Carry a drip funnel to one side of a pipe fitting. The fitting has a vertical socket, open downward, 10.1 mm in diameter and 36 mm deep, with an M5 set screw 5 mm from its closed end.

Measured from the closed end, the funnel's axis is 102 mm to the side, and its seat is 56.5 mm lower. The seat is a flat shoulder facing down, from 98 to 108 mm diameter. Below it the funnel narrows, and it has to be lifted out upward by hand. It must not slip out sideways.

With water in it the funnel weighs about 15 N. The place is damp but indoors. Please allow for 1,200 a year.

One length of 10 mm round bar makes both the arm and the seat, with no weld. It is S355 steel, bent on a machine and zinc plated.

From the socket the bar runs straight down for 41.5 mm, so it is clear of the socket before it bends. A 90 degree bend of 20 mm radius, two bar diameters, turns it level, with its top at the seat's height.

It then runs straight for 66 mm and enters a ring of 54.5 mm radius on a tangent, so no second sharp bend is needed. The ring is 99 mm inside, 0.5 mm clear of the funnel's neck all round.

The ring covers 290 degrees. The gap is about 57 mm, and the 98 mm neck can't pass it.

Bending at the socket is 15 × 102 / 98 mm³ = 16 MPa, so strength isn't the limit.

The model, in CadQuery:

```python
"""Funnel bracket. Starts at the origin, the socket's closed end, along z, which points down, and bends toward x."""

import math
import cadquery as cq

ROD_D = 10
ROD_BEND = 20
RING_R = 54.5
RING_ANGLE = 290
ROD_DROP = 61.5
ROD_REACH = 102
RING_TANGENT = math.sqrt(ROD_REACH ** 2 - RING_R ** 2)


def ring_point(angle):
    """Point on the ring's centreline, clockwise (seen from below) from where the rod joins it."""
    a = math.radians(angle)
    return cq.Vector(
        RING_TANGENT + RING_R * math.sin(a),
        RING_R * (math.cos(a) - 1),
        ROD_DROP,
    )


bend_start = cq.Vector(0, 0, ROD_DROP - ROD_BEND)
bend_middle = cq.Vector(
    ROD_BEND * (1 - math.sqrt(0.5)), 0, ROD_DROP - ROD_BEND * (1 - math.sqrt(0.5))
)
bend_end = cq.Vector(ROD_BEND, 0, ROD_DROP)

path = cq.Wire.assembleEdges([
    cq.Edge.makeLine(cq.Vector(0, 0, 0), bend_start),
    cq.Edge.makeThreePointArc(bend_start, bend_middle, bend_end),
    cq.Edge.makeLine(bend_end, ring_point(0)),
    cq.Edge.makeThreePointArc(
        ring_point(0), ring_point(RING_ANGLE / 4), ring_point(RING_ANGLE / 2)
    ),
    cq.Edge.makeThreePointArc(
        ring_point(RING_ANGLE / 2), ring_point(RING_ANGLE * 3 / 4), ring_point(RING_ANGLE)
    ),
])

result = cq.Workplane("XY").circle(ROD_D / 2).sweep(path, clean=False)
```
